This is the central beam of a small walking robot. It joins two hip modules and carries the electronics. Datum: the beam's centre, x right, y forward, z up.

- Hip modules bolt to flat faces at x = ±17 mm, each with two M3 screws at y = 0 and −11.5 mm, z = 0. A stalled hip puts 15 N on one screw.
- The electronics' stand bolts on top with two M3 screws at x = ±5.75 mm, y = 17.25 mm. Their ISO 4032 nuts must stay put unaided.
- A stiffening frame is cemented in from below. It is 30.7 × 93.7 mm outside at the beam's lower edge, narrows upward at 0.6° a side, and reaches 21.4 mm in.
- Top, sides and ends offer the construction range's pattern: M3 holes, four in a diamond 11.5 mm across.
- Room under the boards: 105 mm long, 25 mm high.
- Dry classrooms; 5,000 a year.

The hips fix the width at 34 mm, and the frame inside fixes the cavity. That leaves a shell of 99 × 23 mm, open below, moulded in ABS. The side walls are 1.5 mm at the rim and the ends 2.4 mm just above the 2 mm round on their lower outer edge, both thickening upward with 0.6° of draft. At the rim itself the round leaves 0.4 mm of the ends. The top is 1.6 mm. The cavity leaves 0.15 mm at each side of the frame and 0.25 mm at each end for cement.

Six diamonds run along each side at 11.5 mm pitch, so neighbours share holes, and the hip screws fall on that row. Five separate diamonds lie on the top, and one on each end. Four slides in the mould form the side and end holes.

Under the top, two collars 2.4 mm deep hold the stand's nuts. Each has a hexagon 5.8 mm across flats with three ribs that crush as the nut is pressed in, so it needs no spanner when the screw comes from above.

The part in FreeCAD (millimetres):

```python
"""Body. Beam, open below, with the module pattern on its top, sides and ends."""

import math
import FreeCAD as App
import Part
from FreeCAD import Vector

PITCH = 11.5
HALF = PITCH / 2
DIAMOND = [(HALF, 0), (0, HALF), (-HALF, 0), (0, -HALF)]
M3_HOLE = 3.3
NUT_H = 2.4
POCKET_AF = 5.8
RIB_AF, RIB_R = 5.3, 0.6  # crush ribs that grip the smallest ISO 4032 nut
DRAFT = 0.6
BODY_W, BODY_L, BODY_H = 34, 99, 23
BODY_WALL, BODY_END, BODY_TOP = 1.5, 2.4, 1.6
BODY_TOP_R, BODY_LOW_R = 3, 2
BODY_ROOM_W, BODY_ROOM_L = BODY_W - 2 * BODY_WALL, BODY_L - 2 * BODY_END  # at the rim
SIDE_DIAMONDS, TOP_DIAMONDS, TOP_STEP = 6, 5, 1.5 * PITCH
DECK_Y = TOP_STEP
COLLAR_T = 1.2


def row(count, pitch):
    return [(k - (count - 1) / 2) * pitch for k in range(count)]


def diamonds(centres):
    return sorted({(c + u, v) for c in centres for u, v in DIAMOND})


def hexagon(across_flats):
    return across_flats / 2 / math.cos(math.radians(30))


def nut_pocket(turn=0):
    """Hexagon with three crush ribs; an M3 nut that is pressed into it stays there."""
    radius = hexagon(POCKET_AF)
    angles = [math.radians(turn + 60 * k) for k in range(6)]
    corners = [Vector(radius * math.cos(a), radius * math.sin(a), 0) for a in angles]
    pocket = Part.Face(Part.makePolygon(corners + corners[:1])).extrude(Vector(0, 0, NUT_H))
    rib = Part.makeCylinder(RIB_R, NUT_H, Vector(RIB_AF / 2 + RIB_R, 0, 0))
    return pocket.cut([rib.rotated(Vector(0, 0, 0), Vector(0, 0, 1), turn + 30 + 120 * k) for k in range(3)])


def rounded_rectangle(width, length, radius, z):
    x, y = width / 2 - radius, length / 2 - radius
    arcs = [
        Part.makeCircle(radius, Vector(cx, cy, z), Vector(0, 0, 1), 90 * k, 90 * k + 90)
        for k, (cx, cy) in enumerate([(x, y), (-x, y), (-x, -y), (x, -y)])
    ]
    edges = []
    for k, arc in enumerate(arcs):
        following = arcs[(k + 1) % 4]
        edges += [arc, Part.makeLine(arc.Vertexes[-1].Point, following.Vertexes[0].Point)]
    return Part.Wire(edges)


COLLAR_R = hexagon(POCKET_AF) + COLLAR_T  # round a nut's pocket
BOLTS = row(2, PITCH)
SIDE_HOLES = diamonds(row(SIDE_DIAMONDS, PITCH))
TOP_HOLES = [(v, u) for u, v in diamonds(row(TOP_DIAMONDS, TOP_STEP))]

body = Part.makeBox(BODY_W, BODY_L, BODY_H, Vector(-BODY_W / 2, -BODY_L / 2, -BODY_H / 2))
for radius, z in ((BODY_TOP_R, BODY_H / 2), (BODY_LOW_R, -BODY_H / 2)):
    long_edges = [e for e in body.Edges if e.BoundBox.XLength > 1 and abs(e.CenterOfMass.z - z) < 0.01]
    body = body.makeFillet(radius, long_edges)
rims = [e for e in body.Edges if abs(e.CenterOfMass.x) > BODY_W / 2 - 0.01]
body = body.makeChamfer(0.4, [e for e in rims if e.CenterOfMass.z > -BODY_H / 2 + 0.01])

room_h = BODY_H - BODY_TOP
inset = room_h * math.tan(math.radians(DRAFT))
room = Part.makeLoft(
    [
        rounded_rectangle(BODY_ROOM_W, BODY_ROOM_L, 1, -BODY_H / 2),
        rounded_rectangle(BODY_ROOM_W - 2 * inset, BODY_ROOM_L - 2 * inset, 1 - inset, -BODY_H / 2 + room_h),
    ],
    True,
    True,
)
body = body.cut(room)

for axis, starts, depth in (
    (Vector(1, 0, 0), [Vector(-BODY_W / 2, y, z) for y, z in SIDE_HOLES], BODY_W),
    (Vector(0, 1, 0), [Vector(x, -BODY_L / 2, z) for x, z in DIAMOND], BODY_L),
    (Vector(0, 0, 1), [Vector(x, y, -BODY_H / 2) for x, y in TOP_HOLES], BODY_H),
):
    body = body.cut([Part.makeCylinder(M3_HOLE / 2, depth, start, axis) for start in starts])

# collars for the nuts of the electronics' stand (the deck)
collar = Part.makeCylinder(COLLAR_R, NUT_H).cut(nut_pocket())
collar_z = BODY_H / 2 - BODY_TOP - NUT_H
body = body.fuse([collar.translated(Vector(x, DECK_Y, collar_z)) for x in BOLTS])

result = body.removeSplitter()
Part.show(result)
```
